The top cover of a pocket quadcopter shields its flight board and carries the power button. Datum: midway between the arm pivots, x toward the tail, heights from the ground.

- It stands on a body edge at 19.4 in front and on a ledge at 23.2 from x 4 back. Between them the body steps straight up to 21.9 at x -5.2, then slopes up to the ledge. The half width is 7 at x -38, 14.2 at -31, 14.8 at -8.4, 11.9 at -3.9 and 8.1 at 28.6.
- Screws of 1.7 mm come from below at (-31.3, ±8.4), seating face 20.4, and at (24.2, ±4), seating face 22.0. They enter by 4 mm.
- The switch plunger's top is at (8.2, 0), height 27.0, and travels 0.3 mm.
- A barometer at (-10.2, -4.8) needs shelter from wash. Its ring of open-cell foam, 5.6 x 5.4 x 2 mm, lies on the board at 24.5 and should be pressed to 1.5 mm.
- Hinge lugs round (-25.5, ±19) cut into its sides up to height 23.7.
- Lamps must show at nose and tail.
- Make 200,000 a year.

One ABS moulding with a 1 mm wall does all of this, and it draws straight upward. The skirt rises to a sloping facet and a crown 29.4 mm above the ground, which clears the switch.

The button is part of the skin. A 0.5 mm keyhole slit frees a disc of 7 mm diameter on a neck 4 mm wide, so no separate button or spring is needed. A 1.6 mm post under the disc ends 0.1 mm above the plunger, so the switch isn't held down at rest.

Four bosses, 3.4 mm across at their ends, reach the seating faces and have 1.35 mm pilot holes for the screws. A small hood ends at 26.0, which presses the 2 mm foam to 1.5 mm on the board, and the barometer breathes through the foam.

Four vents in the tail facet and two slits in the nose let the lamps show. All these openings lie along the mould's draw, so they need no slides.

The model, in CadQuery:

```python
"""Canopy."""

import math
import cadquery as cq

PIVOT_X, PIVOT_Y = 25.5, 19
ARM_ANGLE = 60
WALL = 1
GAP = 0.1
DRAFT = 1
BEYOND = 40  # where a cut runs out of the body
SEAM = 19.4
LEDGE = 23.2
DECK = 25.3
NOSE = [(-38, 7, 2.5), (-31, 14.2, 4)]
SHOULDER = (-8.4, 14.8, 1.9)
WAIST_X, WAIST_Z, WAIST_END = -5.2, 21.9, 4
COLUMN = (-31.3, 8.4)
LUG = [(-10.5, 5.3, 0), (1.9, 5.1, 1.6), (4.6, 2.5, 2), (4.8, -1.5, 4), (3.7, -4, 1.6), (-5, -6.6, 0)]
LUG_BROW = 22.7
LUG_TOP = 23.7
LUG_BEVEL, LUG_ROOT_Y = 1.1, 12.2
PILOT_D = 1.35
BOSS_D = 3.4
SCREW_ROOM = 0.55
SHORT_SCREW, LONG_SCREW = 5, 6  # each engages two diameters or more
CANOPY = [*NOSE, SHOULDER, (-3.9, 11.9, 0.8), (28.6, 8.1, 2.6)]
CANOPY_LEAN, FACET_DROP, ABOVE = 0.2, 1.7, 32  # ABOVE: a height clear of the crown
BROW = [(-35.8, 6.1), (-30.2, 13), (-8.5, 13.9), (-4.2, 10.3), (26.1, 6.5)]
CROWN = [(-41, 25.2), (-29, 27.8), (-17, 29), (-5, 29.4), (7, 29.1), (19, 28.3), (31, 26.9)]  # (x, z) on the centre line
CROWN_R, CROWN_HALF = 48, 17
BUTTON_X, BUTTON_R, BUTTON_ROOT, BUTTON_NECK, SLIT = 8.2, 3.5, 14.7, 2, 0.5
BUTTON_POST_D = 1.6
SYMBOL_R, SYMBOL_LINE, SYMBOL_DEPTH = 2.4, 0.4, 0.12
VENT_YS, VENT_X, VENT = (-3.75, -1.25, 1.25, 3.75), 27.2, (1.5, 0.9)
EYE, EYE_SIZE = (-36.2, 3.2), (2.2, 3.4)  # light slits in the nose
TAIL_SCREW_AT = (24.2, 4)
TAIL_BOSS_Z = 22
BOARD_T, BOARD_Z = 0.8, 23.7
SWITCH_H = 2.5
BARO_AT = (-10.2, -4.8)
FOAM = (5.6, 5.4, 2)
FOAM_SQUEEZE = 0.5
FOAM_Z = BOARD_Z + BOARD_T - FOAM_SQUEEZE


def lean(height, degrees=DRAFT):
    return abs(height) * math.tan(math.radians(degrees))


def whole(half):
    """A right half outline and its mirror image."""
    return [*half, *((p[0], -p[1], *p[2:]) for p in reversed(half))]


def pair(x, y):
    return [(x, y), (x, -y)]


def inset(points, by):
    """The outline with every side moved inward; its corners stay concentric."""
    corners = [cq.Vector(p[0], p[1]) for p in points]
    hand = math.copysign(1, sum(a.cross(b).z for a, b in zip(corners, corners[1:] + corners[:1])))
    moved = []
    for k, here in enumerate(corners):
        u, v = (here - corners[k - 1]).normalized(), (corners[(k + 1) % len(corners)] - here).normalized()
        to = here + cq.Vector(-u.y - v.y, u.x + v.x) * (hand * by / (1 + u.dot(v)))
        r = points[k][2] if len(points[k]) > 2 else 0
        moved.append((to.x, to.y, r and max(r - by * hand * math.copysign(1, u.cross(v).z), 0.15)))
    return moved


def plan(points, z=0, by=0):
    """The wire of an outline with rounded corners at height z, moved inward by so much."""
    points, runs = inset(points, by), []
    corners = [cq.Vector(x, y, z) for x, y, _ in points]
    for k, here in enumerate(corners):
        u, v = (corners[k - 1] - here).normalized(), (corners[(k + 1) % len(corners)] - here).normalized()
        r, half = points[k][2], u.getAngle(v) / 2
        if r:
            runs.append([
                here + u * (r / math.tan(half)),
                here + (u + v).normalized() * (r / math.sin(half) - r),
                here + v * (r / math.tan(half)),
            ])
        else:
            runs.append([here])
    edges = []
    for run, following in zip(runs, runs[1:] + runs[:1]):
        if len(run) > 1:
            edges.append(cq.Edge.makeThreePointArc(*run))
        edges.append(cq.Edge.makeLine(run[-1], following[0]))
    return cq.Wire.assembleEdges(edges)


def prism(points, z0, z1, in0, in1):
    """An outline raised from z0 to z1, moved inward by in0 at one end and in1 at the other."""
    return cq.Workplane(obj=cq.Solid.makeLoft([plan(points, z0, in0), plan(points, z1, in1)], True))


def posts(places, d, z_wide, z_narrow, draft=DRAFT):
    """Round posts, or cored holes, of diameter d at z_narrow, which widen toward z_wide."""
    (z0, r0), (z1, r1) = sorted([(z_narrow, d / 2), (z_wide, d / 2 + lean(z_wide - z_narrow, draft))])
    cone = cq.Solid.makeCone(r0, r1, z1 - z0)
    return cq.Workplane(origin=(0, 0, z0)).pushPoints(places).eachpoint(lambda at: cone.moved(at), True)


def on_arm(points, corner):
    """Points (along the arm, toward the waist, ...) from a corner's pivot, in the body's coordinates."""
    c, s = math.cos(math.radians(ARM_ANGLE)), math.sin(math.radians(ARM_ANGLE))
    return [(corner[0] * (PIVOT_X + a * c - b * s), corner[1] * (PIVOT_Y + a * s + b * c), *rest) for a, b, *rest in points]


def upper_lug(corner, grow=0):
    points = on_arm(LUG, corner)
    slant = lean(LUG_BROW - SEAM, 3)
    sections = [
        plan(points, SEAM, -grow),
        plan(points, LUG_BROW + grow, slant - grow),
        plan(points, LUG_TOP + grow, slant + LUG_BEVEL - grow),
    ]
    root = cq.Workplane(origin=(0, 0, SEAM - 1)).rect(2 * BEYOND, 2 * (LUG_ROOT_Y - grow)).extrude(DECK - SEAM + 1)
    return cq.Workplane(obj=cq.Solid.makeLoft(sections, True)).cut(root)


def ledge_profile(back=0):
    """In side view, all that lies under the ledge on which the canopy stands."""
    return [(WAIST_X - back, SEAM - 1), (WAIST_X - back, WAIST_Z), (WAIST_END, LEDGE), (BEYOND, LEDGE), (BEYOND, SEAM - 1)]


def crown_z(x, y=0):
    a, b = next((a, b) for a, b in zip(CROWN, CROWN[1:]) if x <= b[0])
    return a[1] + (b[1] - a[1]) * (x - a[0]) / (b[0] - a[0]) - y * y / (2 * CROWN_R)


def crown(down=0):
    """All that lies under the canopy's doubly curved top."""
    drop = CROWN_HALF**2 / (2 * CROWN_R)
    sections = [
        cq.Workplane("YZ", origin=(x, 0, 0))
        .moveTo(-CROWN_HALF, z - down - drop)
        .threePointArc((0, z - down), (CROWN_HALF, z - down - drop))
        .lineTo(CROWN_HALF, SEAM - 2)
        .lineTo(-CROWN_HALF, SEAM - 2)
        .close()
        .val()
        for x, z in CROWN
    ]
    return cq.Workplane(obj=cq.Solid.makeLoft(sections))


def hoop(points, heights, reach):
    """A closed line through corners at their own heights, each corner blended over its reach."""
    corners, edges, ends = [cq.Vector(p[0], p[1], z) for p, z in zip(points, heights)], [], []
    for k, here in enumerate(corners):
        ends.append([here + (corners[(k + step) % len(corners)] - here).normalized() * reach[k] for step in (-1, 1)])
    for k, here in enumerate(corners):
        edges.append(cq.Edge.makeBezier([ends[k][0], here, ends[k][1]]))
        edges.append(cq.Edge.makeLine(ends[k][1], ends[(k + 1) % len(corners)][0]))
    return cq.Wire.assembleEdges(edges)


def canopy_body(by=0):
    """The canopy's skin, or the room inside it: a skirt, a sloping facet all round, and the crown."""
    foot, brow = whole(CANOPY), whole(BROW)
    crease = inset(foot, CANOPY_LEAN)
    brow_z = [crown_z(x, y) for x, y in brow]
    beyond = [(b[0] + 0.4 * (b[0] - c[0]), b[1] + 0.4 * (b[1] - c[1])) for b, c in zip(brow, crease)]
    reach = [max(r - by, 0.5) * k for (_, _, r), k in zip(foot, (0.45, 0.4, 0.35, 0.5, 1, 1, 0.5, 0.35, 0.4, 0.45))]
    sink = 0.42 * by
    hoops = [
        hoop(inset(foot, by), [SEAM - by] * len(foot), reach),
        hoop(inset(crease, by), [z - FACET_DROP - sink for z in brow_z], reach),
        hoop(inset(beyond, by), [z + 0.4 * FACET_DROP - sink for z in brow_z], [0.5 * r for r in reach]),
        hoop(inset(beyond, by), [ABOVE] * len(foot), [0.5 * r for r in reach]),
    ]
    return cq.Workplane(obj=cq.Solid.makeLoft(hoops, True)).intersect(crown(by))


def openings(places, size):
    """Rounded openings through the sloping facet."""
    return (
        cq.Workplane(origin=(0, 0, crown_z(places[0][0]) - FACET_DROP - 0.6))
        .pushPoints(places)
        .rect(*size)
        .extrude(4)
        .edges("|Z")
        .fillet(0.35)
    )


def keyhole(grow=0):
    """The power button and its neck, widened all round."""
    at = cq.Workplane(origin=(BUTTON_X, 0, crown_z(BUTTON_X) - 2))
    length = BUTTON_ROOT - BUTTON_X
    neck = at.moveTo(length / 2, 0).rect(length, 2 * (BUTTON_NECK + grow)).extrude(3)
    return at.circle(BUTTON_R + grow).extrude(3).union(neck)


def power_symbol():
    at = cq.Workplane(origin=(BUTTON_X, 0, crown_z(BUTTON_X) - 1))
    opening = at.moveTo(-1.5, 0).rect(3, 2.6).extrude(2)
    bar = at.moveTo(-1.7, 0).rect(2, SYMBOL_LINE).extrude(2)
    ring = at.circle(SYMBOL_R + SYMBOL_LINE / 2).circle(SYMBOL_R - SYMBOL_LINE / 2).extrude(2)
    return ring.cut(opening).union(bar).cut(crown(SYMBOL_DEPTH))


def make_canopy():
    under_ledge = cq.Workplane("XZ").polyline(ledge_profile(GAP)).close().extrude(BEYOND, both=True)
    body = canopy_body().cut(canopy_body(WALL)).cut(under_ledge)
    for side in (1, -1):
        body = body.cut(upper_lug((-1, side), GAP))

    # a hood over the barometer; the open-cell foam on its rim is pressed on the board, and the sensor breathes through the foam
    x0, x1 = BARO_AT[0] - FOAM[0] / 2, BARO_AT[0] + FOAM[0] / 2
    y0, y1 = BARO_AT[1] - FOAM[1] / 2, BARO_AT[1] + FOAM[1] / 2
    frame = [(x0, y0, 1.5), (x1, y0, 1.5), (x1, y1, 1.5), (x0, y1, 1.5)]
    hood = prism(frame, FOAM_Z + FOAM[2], ABOVE, 0.3, 0.3 - lean(ABOVE - FOAM_Z)).cut(
        prism(frame, FOAM_Z + FOAM[2], ABOVE, WALL, WALL + lean(ABOVE - FOAM_Z))
    )
    inside = (
        hood.union(posts(pair(*COLUMN), BOSS_D, ABOVE, SEAM + WALL))
        .union(posts(pair(*TAIL_SCREW_AT), BOSS_D, ABOVE, TAIL_BOSS_Z))
        .union(posts([(BUTTON_X, 0)], BUTTON_POST_D, ABOVE, BOARD_Z + BOARD_T + SWITCH_H + GAP))
        .intersect(crown(WALL / 2))
    )
    body = (
        body.union(inside)
        .cut(posts(pair(*TAIL_SCREW_AT), PILOT_D, TAIL_BOSS_Z, TAIL_BOSS_Z - WALL + SHORT_SCREW + SCREW_ROOM, 0.5))
        .cut(posts(pair(*COLUMN), PILOT_D, SEAM + WALL, SEAM - WALL + LONG_SCREW + SCREW_ROOM, 0.5))
    )

    # the keyhole slit round the power button
    body = body.cut(keyhole(SLIT).cut(keyhole()))

    # four vents in the tail's facet and two eyes in the nose's; the lamps glow through them
    body = body.cut(openings([(VENT_X, y) for y in VENT_YS], VENT)).cut(openings(pair(*EYE), EYE_SIZE))

    # the moulded power symbol
    return body.cut(power_symbol())


result = make_canopy()
```
